Where a robot's cable bundle comes out from under a sheet-metal cover, a fabric gaiter takes over, and its first few centimetres need a shield against knocks. The datum is the middle of the cable clamp at the cover's end, with x along the cover towards the gaiter. The narrowest cover has a top 66 mm wide, and each offers six M4 threads, at x = −50, −36 and −22, each 25 mm to either side. The clamp is 30 mm long. It is turned 22° to one side, and the gaiter leaves in that direction. Its two bolts, 40 mm apart across the gaiter, have M6 threads in their heads that can be used. Each robot has three such places. Two are turned opposite ways; at the third, where the threads alone fix the datum, the clamp stands straight, 21 mm to one side of it and 8 mm further towards the gaiter, the gaiter bends to that side, and the bolts lie out of reach. That makes 1,200 a year, for damp halls.

Left and right places would normally need two parts. A flat plate can be turned over, so one piece serves both if its holes allow it. The six 4.5 mm holes are symmetrical about the cover's line. The two 6.6 mm holes for the clamp's bolts sit at 22°, and swap sides when the plate is flipped.

It is cut by laser from 2 mm DC01 and painted. Without bends there is no tool to pay for and no hand to the part.

The rear is 66 mm wide, like the narrowest cover. The front swings out to the side as a tongue about 62 mm wide, whose end lies some 37 mm beyond a turned clamp along the gaiter, and some 25 mm beyond the straight one. That covers the stretch where the fabric starts to flex.

Where the clamp's bolts can't be reached, the six M4 screws hold the plate alone.

The model, in CadQuery:

```python
"""Lap plate."""

import cadquery as cq

CLEARANCE = {4: 4.5, 6: 6.6}  # ISO 273
CLAMP_PITCH = 40  # conduit clamp
LAP_PLATE, LAP_T = [(-62, -33, 3), (5, -33, 20), (55, -13, 3), (42, 48, 3), (5, 33, 20), (-62, 33, 3)], 2  # corners (u, v, fillet)
LAP_SCREWS, CLAMP_SKEW = [(u, v) for u in [-50, -36, -22] for v in [-25, 25]], 22

part = cq.Workplane("XY").polyline([(u, v) for u, v, _ in LAP_PLATE]).close().extrude(LAP_T)
for u, v, r in LAP_PLATE:
    part = part.edges(cq.selectors.NearestToPointSelector((u, v, LAP_T / 2))).fillet(r)

result = (
    part.faces(">Z").workplane(origin=(0, 0, 0))
    .pushPoints(LAP_SCREWS)
    .hole(CLEARANCE[4])
    .faces(">Z").workplane(origin=(0, 0, 0))
    .polarArray(CLAMP_PITCH / 2, 90 + CLAMP_SKEW, 360, 2)
    .hole(CLEARANCE[6])
)
```
